Behind the arms of a spraying quadcopter, the lower of two decks sticks out as a shelf with roughly 1 kg of electronics, cover and fairing on it, and the two-bladed rotors, which turn at up to 70 Hz, shake it once and twice a turn. One piece on each side, so 1,000 a year, must tie that shelf to the shorter upper deck and keep its own frequency well above the rotors'. The decks' facing surfaces are 50 mm apart; the lower one has a 3.4 mm hole 79.4 mm further aft than the upper one's, on the same fore-and-aft line, and there is little room for a spanner between them.

A straight diagonal is the stiffest light link between two points, since it works in tension and compression. I use a strap 14 mm wide and 2 mm thick, laser-cut from 5052-H32, bent twice, tumbled and anodised.

The strap rises at 38 degrees between two flat tabs, one lying on the lower deck and one under the upper. Its sloping length is 48 / sin 38 = 78 mm. As a pin-ended strut it buckles at about π² x 70,000 x 9.3 / 78² = 1.06 kN, far above what 1 kg of tail can bring. Inside bend radii equal the 2 mm thickness.

A loose nut would be hard to hold between the decks. Both tabs therefore have 4.2 mm holes for M3 clinch nuts, and the screws come from outside. The tabs reach 7 mm past the screw and 9 mm toward the bend, so the nut sits on flat metal. I expect the tail to ring near 120 Hz; a tap test must confirm it. That is well above the 70 Hz at which the rotors turn, but not clear of their blades, which beat twice a turn: at 103 Hz in loaded hover and 140 Hz at full speed, so they meet 120 Hz at 3,600 rpm. There the need is missed, and the shelf must be stiffened before the series is made: to ring near 170 Hz, a fifth above the blades' fastest beat, it needs (170 / 120)² = 2 times the stiffness. A slow run-up with an accelerometer on the shelf must show how hard it shakes, with the craft tied down, since at 3,600 rpm it lifts off even with a full tank.

CAD program (build123d, mm):

```python
"""Tail stay."""

import math
from collections import namedtuple
from build123d import *

PITCH = {3: 0.5, 4: 0.7, 5: 0.8, 6: 1.0}
BEAM_H = 50
STAY_W = 14
STAY_T = 2
STAY_TAB = (7, 9)
CLINCH_HOLE = {3: 4.2, 5: 6.4}
End = namedtuple("End", "turn start tip plan roof pillars stay")
COVER_X = 172
TAIL = End(180, 176, 332, [(COVER_X, 332, 48)], [(176, 559), (255, 557), (332, 549)], [(128, 312), (60, 312)], (38, 0))
Z = Vector(0, 0, 1)
UP = (Align.CENTER, Align.CENTER, Align.MIN)
CUT = Mode.SUBTRACT


def tan(angle):
    return math.tan(math.radians(angle))


def outline(points, plane=Plane.XY):
    """A sketch through corners (u, v) or (u, v, radius)."""
    with BuildSketch(plane) as sketch:
        Polygon(*[p[:2] for p in points], align=None)
        for r in sorted({p[2] for p in points if len(p) > 2 and p[2]}):
            fillet([v for v in sketch.vertices() if any(p[2:] == (r,) and math.dist(p[:2], (v.X, v.Y)) < 1e-6 for p in points)], r)
    return sketch.sketch


def seat(at, up=Z):
    return Plane(Vector(at), z_dir=Vector(up)).location


Bore = namedtuple("Bore", "at along d depth kind", defaults=["plain"])
DRILL_POINT = 0.3
SINK_D = 9


def drill(bores):
    for d, depth, kind in dict.fromkeys(bore[2:] for bore in bores):
        with Locations(*[seat(bore.at, bore.along) for bore in bores if bore[2:] == (d, depth, kind)]):
            Cylinder(d / 2, depth, align=UP, mode=CUT)
            if kind == "sunk":
                Cone(SINK_D / 2, d / 2, (SINK_D - d) / 2, align=UP, mode=CUT)
            if kind in ("blind", "point"):
                core, end = (d - PITCH[d], depth + 4 * PITCH[d]) if kind == "blind" else (d, depth)
                Cylinder(core / 2, end, align=UP, mode=CUT)
                with Locations((0, 0, end)):
                    Cone(core / 2, 0, DRILL_POINT * core, align=UP, mode=CUT)


def stay_span(end):
    """In plan, from screw to screw."""
    return (BEAM_H - STAY_T) / tan(end.stay[0]) + 2 * STAY_TAB[1]


end = TAIL

(tip, tab), span, t = STAY_TAB, stay_span(end), STAY_T
skew = t / 2 * tan(end.stay[0] / 2)
under = [(-tip, 0), (tab + skew, 0, 2 * t), (span - tab + skew, BEAM_H - t, t), (span + tip, BEAM_H - t)]
over = [(span + tip, BEAM_H), (span - tab - skew, BEAM_H, 2 * t), (tab - skew, t, t), (-tip, t)]
with BuildPart() as strap:
    extrude(outline(under + over, Plane.XZ), STAY_W / 2, both=True)
    drill([Bore((x, 0, z), Z, CLINCH_HOLE[3], t) for x, z in ((0, 0), (span, BEAM_H - t))])

result = strap.part
```
